- The ground contact under each tubular leg of a spraying drone that lands many times an hour.
- Leg: aluminium tube of 35 mm outside diameter and 1.5 mm wall, cut square. It leans 27.5° from upright, outward and toward the nearer end of the aircraft. That puts its axis 20.4° from square to a fore-and-aft line on the ground.
- The leg's axis meets the foot's centre 17 mm above the ground; the tube ends 18 mm up the leg from there.
- The nearest clamp on the leg is more than 200 mm up.
- Load: 912 N in a hard landing on tracks, pickup beds or soft soil.
- It must stay on in flight, yet be replaceable by hand in the field.
- Sun, mud, water-based pesticide.
- One shape for all four corners, 16,000 a year.

A tube end would dig into soil and scratch a pickup's bed, so the foot spreads the load over a lying roller, 34 mm in diameter and 104 mm long, that points fore and aft.

The round sole is what makes one foot fit four corners. Left and right legs lean opposite ways, but a roller touches the ground equally well at any roll angle. Only the 20.4° tilt has to be built in, and turning the foot round serves front and rear.

It is compression-moulded in EPDM, which stands sun and water-based spray. A side core forms the leg's socket. The bore is 34.2 mm and 36 mm deep. Its upper 34 mm grip the 35 mm tube by stretching, without a screw, and the lowest 2 mm hold a disc under the tube's end.

Along the leg there are about 34 mm of rubber between disc and tread to soften the landing. Without the disc, the open tube would stand on that rubber with only its 1.5 mm wall. That is 158 mm², so 912 N would press with 5.8 MPa, and landing by landing the cut edge would punch into the foot. The disc is a separate piece of aluminium, 34 mm in diameter and 2 mm thick, and is dropped into the socket before the foot goes on the leg. It spreads the load to 1.0 MPa. Every spare foot comes with its own disc. The sole's ends are rounded by 13 mm, so they don't catch in stubble.

The model, in CadQuery:

```python
"""Foot. The socket points up z; the sole lies fore and aft."""

import math
import cadquery as cq

LEG_D = 35
LEG_LEAN, LEG_SWEEP = 27.5, 49
FOOT_R, FOOT_L, FOOT_SEAT, FOOT_BORE = 17, 104, 18, 34.2
DISC_T = 2  # a loose aluminium disc, 34 in diameter, between the tube's end and the rubber


def sin(angle):
    return math.sin(math.radians(angle))


FOOT_RAKE = math.degrees(math.asin(sin(LEG_LEAN) * sin(LEG_SWEEP)))

r = LEG_D / 2
sole = (
    cq.Workplane("XY")
    .cylinder(FOOT_L, FOOT_R)
    .edges("%CIRCLE")
    .fillet(13)
    .rotate((0, 0, 0), (0, 1, 0), 90 - FOOT_RAKE)
)
profile = (
    cq.Sketch()
    .polygon([(0, 0), (13, 0), (r + 4, FOOT_SEAT), (r + 3, 52), (0, 52), (0, 0)])
    .vertices(">X")
    .fillet(6)
    .reset()
    .vertices(">(1, 1, 0)")
    .fillet(1)
    .reset()
)
socket = cq.Workplane("XZ").placeSketch(profile).revolve(360, (0, 0, 0), (0, 1, 0))
bore = cq.Workplane("XY", origin=(0, 0, FOOT_SEAT - DISC_T)).circle(FOOT_BORE / 2).extrude(40)

result = sole.union(socket).cut(bore)
```
